This is one of two jaws that close from left and right on a 22.2 mm square tube standing on its corner; the tube is already in place, so the jaw comes from its side. One is made a year. From the tube's axis, x pointing away from the other jaw: the plate behind has M5 threads at x 20, 24 mm above and below. Roller bolts stand 12 mm out of that plate at x 52, 33.25 mm above and below, with nuts 18 mm across. M5 screws that run along x, 33 mm above and below the axis, draw the jaws together; their nuts go on at this jaw's outer side, past those bolts. The jaw also carries a cable tray whose underside is 12 mm below the axis and whose 3.5 mm tapping screw is at x 53, 15 mm from the plate. The tube brings up to 135 N, vertically.

With one piece to make, printing in PETG is the obvious way. It stands on the face that meets the plate, so the vee and the ledge are plain upright walls.

The body is 80 mm high and 30 mm thick, and runs from x 1 to 32. Starting 1 mm off the axis leaves a 2 mm gap between the jaws, so the screws clamp the tube. A tube on its corner pushes on one flank of each jaw, and 135 N is little for them.

The clamping holes lie 21 mm from the plate, not at mid-thickness. There the screw's nut, 9.2 mm across its corners, passes the bolt ends with 4.4 mm to spare; at 15 mm it would hit them. These holes lie flat in the print and have 45 degree roofs.

The ledge reaches to x 58 and is 10 mm high. Its underside stays 2.3 mm clear of the lower bolt's nut.

The model, in CadQuery:

```python
"""Rear ledge jaw. y points up; z runs along the tube from the plate's face."""

import math
import cadquery as cq

CLEAR = {3: 3.4, 4: 4.5, 5: 5.5, 6: 6.6, 8: 9, 12: 13.5}  # ISO 273 medium
PILOT = 2.8
EDGE_BREAK = 1  # chamfer on the corners of printed blocks
Y_TUBE = 22.225
VEE_T = 30
VEE_SPLIT = 1
LEDGE_END, LEDGE_TOP, LEDGE_T = 58, -12, 10
JAW_W, JAW_H, JAW_PINCH, JAW_PINCH_Y = 32, 80, 33, 21  # the clamp is split upright
JAW_SCREWS = [(20, side * 24) for side in (-1, 1)]
Y_TRAY_X = 53
SIDES = (-1, 1)


def polar(radius, degrees, centre=(0, 0)):
    return centre[0] + radius * math.cos(math.radians(degrees)), centre[1] + radius * math.sin(math.radians(degrees))


def pinch_holes(reach, height):
    """They lie in the print, so each has a roof of 45 degrees."""
    r = CLEAR[5] / 2
    drops = cq.Workplane("YZ")
    for side in SIDES:
        centre = (side * reach, height)
        drops = (
            drops.moveTo(*polar(r, 135, centre))
            .threePointArc(polar(r, 270, centre), polar(r, 45, centre))
            .lineTo(centre[0], centre[1] + r * math.sqrt(2))
            .close()
        )
    return drops.extrude(JAW_W, both=True)


jaw = (
    cq.Workplane("XY")
    .polyline([
        (VEE_SPLIT, -JAW_H / 2),
        (JAW_W, -JAW_H / 2),
        (JAW_W, LEDGE_TOP - LEDGE_T),
        (LEDGE_END, LEDGE_TOP - LEDGE_T),
        (LEDGE_END, LEDGE_TOP),
        (JAW_W, LEDGE_TOP),
        (JAW_W, JAW_H / 2),
        (VEE_SPLIT, JAW_H / 2),
    ])
    .close()
    .extrude(VEE_T)
    .edges("|Z")
    .chamfer(EDGE_BREAK)
)
vee = cq.Workplane("XY").polygon(4, Y_TUBE * math.sqrt(2)).extrude(VEE_T)
screws = cq.Workplane("XY").pushPoints(JAW_SCREWS).circle(CLEAR[5] / 2).extrude(VEE_T)
pilot = cq.Workplane("XZ", origin=(Y_TRAY_X, LEDGE_TOP, VEE_T / 2)).circle(PILOT / 2).extrude(LEDGE_T)

result = jaw.cut(vee).cut(screws).cut(pinch_holes(JAW_PINCH, JAW_PINCH_Y)).cut(pilot)
```
